A beginner's FPV drone needs a mount for its camera, video transmitter and aerial. With y rearward and z up from the ground, the frame's deck lies at z = 12.9 and has pilot holes for 1.4 mm screws at (±4.2, -35). The frame's front, at y = -40.2, has a gap 12.8 mm wide, from z = 4.7 to 18.7, that should be covered.

The 2 g camera body is 14 x 14 x 8 mm with a 2 mm hole in each side; its middle belongs at (0, -22.1, 32.4), looking forward and 20° up. The transmitter, 3 x 10 x 14 mm, stands on end at (5.5, -10) from z = 25, and the 2.2 mm aerial at (-5.4, -13.6). Plugs below reach z = 23.9. Crashes throw everything at 35 times its weight. We build 20,000 a year.

Three fragile units must stay put in a crash, yet the loads are tiny: 2 g at 35 times its weight is 0.7 N. A soft mount can carry that and damp vibration in the picture, so I choose injection-moulded TPU.

Two cheeks, 0.7 to 0.9 mm thick, rise from a 1.3 mm base and hold a trough tilted by 20°. The camera drops in from above, and a nub on each cheek clicks 0.5 mm deep into its side hole. TPU is soft enough for those nubs to strip from a straight-pull mould without slides, and so does the trough's front lip, which overhangs by 0.2 mm. But TPU clings to steel, and without draft the cheeks, 21 mm high, and the apron would drag in the mould. So their faces have 0.5°: the apron's each way from the base, the cheeks' inner faces each way from the trough, or upward from the base where they stand on it, and their outer faces in one run from top to foot. The base, the yoke and the transmitter's sleeve end flush with those outer faces, since a ledge there would lock the lower half of the mould. That half then frees the outer faces first, so that the cheeks can spring outward when the nubs strip from the upper half. That leaves a cheek about 0.8 mm thick on the base and 0.7 mm at its foot behind it, and gives the camera up to 0.1 mm of room at each side.

Behind the camera a yoke carries two sleeves, 3 mm high. One is 2.75 mm wide for the 3 mm transmitter, the other 1.95 mm for the 2.2 mm aerial, so both grip without clips. A strap under the transmitter sets its height and ends 0.1 mm higher than the plugs. From z = 4.7 to 18.7 an apron 14 mm wide covers the gap in the frame's front. It stands 0.1 mm in front of the frame, so it can overlap the wall, by 0.6 mm at each side. An apron that fits into the gap, 12.4 mm wide, would leave a slit of about 0.2 mm at each side.

CAD program (CadQuery, mm):

```python
"""Camera cradle."""

from math import cos, radians, sin
import cadquery as cq

CLEAR_D = 1.6
GUARD_Z = 18.7
CAMERA_TILT = 20
LENS_AT = (-33, 36.4)
LENS_LIP = 0.5
FLOOR_Z, PARTING_Z, DECK_Z = 2, 11.7, 12.9
FRAME_ENDS = [(-36.5, FLOOR_Z), (-39.8, 6), (-40.2, PARTING_Z), (-39.8, GUARD_Z), (37.5, GUARD_Z), (39, PARTING_Z), (38.7, 7), (34, FLOOR_Z)]
FRONT_GAP = 12.8
CAMERA_W = 14
CAMERA_BODY = (7, 15)
CAMERA_HOLE_D, CAMERA_SETBACK = 2, LENS_LIP + 0.1
CRADLE_WALL, CRADLE_BASE_T, CRADLE_SCREW = 1.0, 1.3, (4.2, -35)
CRADLE_CHEEK = [(-34, DECK_Z), (-29.2, 27), (-23.6, 33.4), (-21, 33.9), (-19.2, 32), (-18.6, 24), (-23, DECK_Z)]
CRADLE_BASE_BACK = CRADLE_CHEEK[1][0] - 1.5
CRADLE_DRAFT = 0.5
CRADLE_LEAN = sin(radians(CRADLE_DRAFT))  # sideways, for each mm of height
APRON_W, APRON_Z = 14, (4.7, GUARD_Z)  # it overlaps the wall beside the gap
HOLDER_Z, HOLDER_TIGHT = (25, 28), 0.25  # of the two soft sleeves behind the camera
WHIP_AT = (-5.4, -13.6)
WHIP_D = 2.2
TRANSMITTER_AT, TRANSMITTER = (5.5, -10), (3, 10, 14)


def both_sides(half):
    """A symmetric outline from its right half."""
    return [*half, *((-a, b) for a, b in reversed(half))]


def prism(points, plane, start, end, taper=0):
    """An outline drawn out along the plane's normal; with a taper it narrows toward the end."""
    return cq.Workplane(plane).workplane(offset=start).polyline(points).close().extrude(end - start, taper=taper)


def lens_plane():
    """0.6 mm in front of the lens's face: z is the line of sight, y points up."""
    return cq.Plane((0, *LENS_AT), (1, 0, 0), (0, -cos(radians(CAMERA_TILT)), sin(radians(CAMERA_TILT))))


def camera_plane():
    """On the face of the lens."""
    lens = lens_plane()
    return cq.Plane(lens.toWorldCoords((0, 0, -CAMERA_SETBACK)), lens.xDir, lens.zDir)


def cradle_seat():
    """y, z round the trough that the camera lies in."""
    (front, back), low, t = CAMERA_BODY, -CAMERA_W / 2, CRADLE_BASE_T
    local = [(low + 1.5, -front + t), (low - t, -front + t), (low - t, -back - t), (low + 1.5, -back - t), (low + 1.5, -back - 0.3), (low, -back), (low, -front), (low + 1.5, -front + 0.3)]
    return [camera_plane().toWorldCoords((0, up, ahead)).toTuple()[1:] for up, ahead in local]


def cheeks():
    """Both cheeks. Their inner faces have draft upward from the base and, behind the mould's parting, both ways from the trough."""
    inner, top, reach = CAMERA_W / 2, DECK_Z + CRADLE_BASE_T, 25
    wide, rise = inner + reach * CRADLE_LEAN, reach * cos(radians(CAMERA_TILT))
    corner = cradle_seat()[1]  # the parting runs from the base's rear edge up to this corner of the trough
    ahead = prism([(-45, 0), (CRADLE_BASE_BACK, 0), (CRADLE_BASE_BACK, top), corner, (-45, corner[1])], "YZ", -10, 10)
    over_base = ahead.intersect(prism(both_sides([(inner - top * CRADLE_LEAN, 0), (wide, top + reach)]), "XZ", 0, 50))
    round_trough = prism(both_sides([(wide, -inner - rise), (inner, -inner), (wide, rise - inner)]), camera_plane(), -reach, 0).cut(ahead)
    pair = prism(CRADLE_CHEEK, "YZ", inner - 0.5, inner + CRADLE_WALL).mirror("YZ", union=True)
    return pair.cut(over_base).cut(round_trough)


inner, outer, front = CAMERA_W / 2, CAMERA_W / 2 + CRADLE_WALL, FRAME_ENDS[2][0]
gap = FRONT_GAP / 2 - 0.2

# base, and the apron that closes the frame's front
base = [(gap, front - 1), (gap, front + 1.8), (outer, front + 1.8), (outer, CRADLE_BASE_BACK)]
cradle = prism(both_sides(base), "XY", DECK_Z, DECK_Z + CRADLE_BASE_T)
apron = both_sides([(APRON_W / 2, front - 1.2), (APRON_W / 2, front - 0.1)])
for end in APRON_Z:  # drafted both ways from the base
    cradle = cradle.union(prism(apron, "XY", DECK_Z, end, taper=CRADLE_DRAFT))

# cheeks and trough; a nub on each cheek clicks into the camera's side
cradle = cradle.union(cheeks()).union(prism(cradle_seat(), "YZ", -inner - 0.5, inner + 0.5))
for side in (1, -1):
    at = camera_plane().toWorldCoords((side * (inner + 0.2), 0, -sum(CAMERA_BODY) / 2))  # rooted in the leaning cheek
    cradle = cradle.union(cq.Solid.makeCone(CAMERA_HOLE_D / 2 + 0.09, CAMERA_HOLE_D / 2 - 0.4, 0.7, at, cq.Vector(-side, 0, 0)))

# a yoke behind the camera, with a sleeve for the video transmitter and one for its antenna
thick, long, _ = TRANSMITTER
root, bar = CRADLE_CHEEK[4][0] - 1, TRANSMITTER_AT[1] - long / 2 - CRADLE_WALL
holder_h = HOLDER_Z[1] - HOLDER_Z[0]
transmitter = cq.Workplane("XY", origin=(*TRANSMITTER_AT, HOLDER_Z[0]))
whip = cq.Workplane("XY", origin=(*WHIP_AT, HOLDER_Z[0]))
yoke = (
    prism(both_sides([(inner - 1, bar), (inner + 0.15, bar - 1.5), (inner + 0.15, root), (outer, root), (outer, bar + CRADLE_WALL)]), "XY", *HOLDER_Z)
    .union(transmitter.rect(thick + 2 * CRADLE_WALL, long + 2 * CRADLE_WALL).extrude(holder_h).edges("|Z").fillet(CRADLE_WALL))
    .union(whip.circle(WHIP_D / 2 + CRADLE_WALL).extrude(holder_h))
    .cut(transmitter.rect(thick - HOLDER_TIGHT, long).extrude(holder_h))
    .cut(whip.circle((WHIP_D - HOLDER_TIGHT) / 2).extrude(holder_h))
)
# the strap that the transmitter stands on
strap = cq.Workplane("XY", origin=(*TRANSMITTER_AT, HOLDER_Z[0] - CRADLE_WALL)).box(thick + 2 * CRADLE_WALL, 2, CRADLE_WALL, centered=(True, True, False))
cradle = cradle.union(yoke).union(strap)

screws = cq.Workplane("XY", origin=(0, 0, DECK_Z)).pushPoints(both_sides([CRADLE_SCREW])).circle(CLEAR_D / 2).extrude(CRADLE_BASE_T)
cradle = cradle.cut(screws)

# the outer faces lean inward from top to foot; base, yoke and sleeve end flush with the cheeks
cradle = cradle.intersect(prism(both_sides([(outer - 34 * CRADLE_LEAN, 0), (outer, 34)]), "XZ", 0, 50))

result = cradle
```
